Each model submarine takes ballast water through two wall fittings, and one design is to serve both places: 2,000 a year. Datum: the face of the wall on the hose side.
- Wall: 4 mm PVC at the intake, 3 mm ABS at the tank, each with an 8.1 mm hole. The fitting stays in for good and must be watertight in the PVC.
- Hose side: silicone hose, 4 mm bore and 6 mm outside, held by a 2.5 mm cable tie.
- Far side: at the intake, a push-on strainer with an 8 mm socket, 8 mm deep. At the tank, the neck of a latex balloon, held by a 2.5 mm cable tie.
- Flow: 0.6 l/min both ways, at up to 0.05 MPa.
- Fresh or chlorinated water with fine sand. Nothing may cut the latex.

Two walls and two different far ends can share one fitting if its shank suits both. It is 8 mm thick and 12 mm long. Through 4 mm of PVC that leaves 8 mm, the strainer's full socket; through 3 mm of ABS it leaves 9 mm for the balloon's neck. A groove 3 mm wide and 0.4 mm deep, 2 mm from the end, keeps the balloon's tie from slipping off.

The flange, 11 mm across and 2 mm thick, stops it at the right depth and gives the glue a face as well as the hole.

The barb is 4.4 mm thick, so it stretches the hose by a tenth. A ridge of 4.9 mm near the tip holds the hose, with room behind it for the tie. The bore of 2.5 mm passes 10 ml/s at 2 m/s and leaves 0.6 mm of wall at the tip. That is thin for a moulded part but easy in turned brass, which also stands the water. The shank's end is chamfered by 0.5 mm for the latex. That alone is not enough: it leaves the groove's two rims square where the tie presses the neck over them, and also the bore's mouth at the shank's end, against which the balloon is drawn as it empties. So these edges and both corners of the chamfer have a 0.2 mm radius, and the drawing must call for them free of burrs. In the groove that leaves 0.2 mm of upright wall to hold the tie.

The part in OpenSCAD (millimetres):

```openscad
// Nipple.

$fn = 96;

BARB_D = 4.4;
BARB = 9;
WATER_BORE = 2.5;
RIDGE_D = 4.9;
RIDGE = 3;
BARB_TIP_D = 3.7;
NIPPLE_D = 8;
NIPPLE = 12;
NIPPLE_FLANGE_D = 11;
NIPPLE_FLANGE = 2;
TIE_GROOVE = [2, 3, 0.4];  // from the end, width, depth
LATEX_R = 0.2;  // on the edges that the balloon's latex touches; they must be free of burrs

// From its foot at z = start over the ridge, behind which the hose is tied, to its tip.
function barb_outline(start) =
    let (tip = start + BARB)
    [[BARB_D / 2, start], [BARB_D / 2, tip - RIDGE], [RIDGE_D / 2, tip - RIDGE],
     [RIDGE_D / 2, tip - RIDGE + 0.5], [BARB_TIP_D / 2, tip]];

// z = 0 is the flange's underside: the barb lies above it, the shank with its tying groove below.
function nipple_outline() =
    let (r = NIPPLE_D / 2, flange = NIPPLE_FLANGE_D / 2,
         low = TIE_GROOVE[0] - NIPPLE,
         high = TIE_GROOVE[0] + TIE_GROOVE[1] - NIPPLE,
         neck = r - TIE_GROOVE[2])
    [[WATER_BORE / 2, -NIPPLE], [r - 0.5, -NIPPLE], [r, 0.5 - NIPPLE],
     [r, low], [neck, low], [neck, high], [r, high],
     [r, 0], [flange, 0], [flange, NIPPLE_FLANGE],
     each barb_outline(NIPPLE_FLANGE),
     [WATER_BORE / 2, NIPPLE_FLANGE + BARB]];

// Arc of radius r in the outer corner p between its neighbours a and b, counterclockwise.
function fillet(a, p, b, r, steps = 8) =
    let (u = (a - p) / norm(a - p),
         v = (b - p) / norm(b - p),
         corner = acos(u * v),
         centre = p + (u + v) / norm(u + v) * r / sin(corner / 2),
         from = p + u * r / tan(corner / 2) - centre,
         start = atan2(from[1], from[0]))
    [for (i = [0 : steps])
        let (t = start + (180 - corner) * i / steps)
        centre + r * [cos(t), sin(t)]];

outline = nipple_outline();
neck = NIPPLE_D / 2 - TIE_GROOVE[2];  // the groove's floor
rim = TIE_GROOVE[0] + TIE_GROOVE[1] - NIPPLE;  // and its upper rim

module section() {
    n = len(outline);
    // All corners from the shank's end to the upper rim, but not the two in the groove's floor
    polygon([
        for (i = [0 : n - 1])
            let (p = outline[i])
            each (p[1] < rim + 0.1 && abs(p[0] - neck) > 0.05
                ? fillet(outline[(i + n - 1) % n], p, outline[(i + 1) % n], LATEX_R)
                : [p])
    ]);
}

rotate_extrude() section();
```
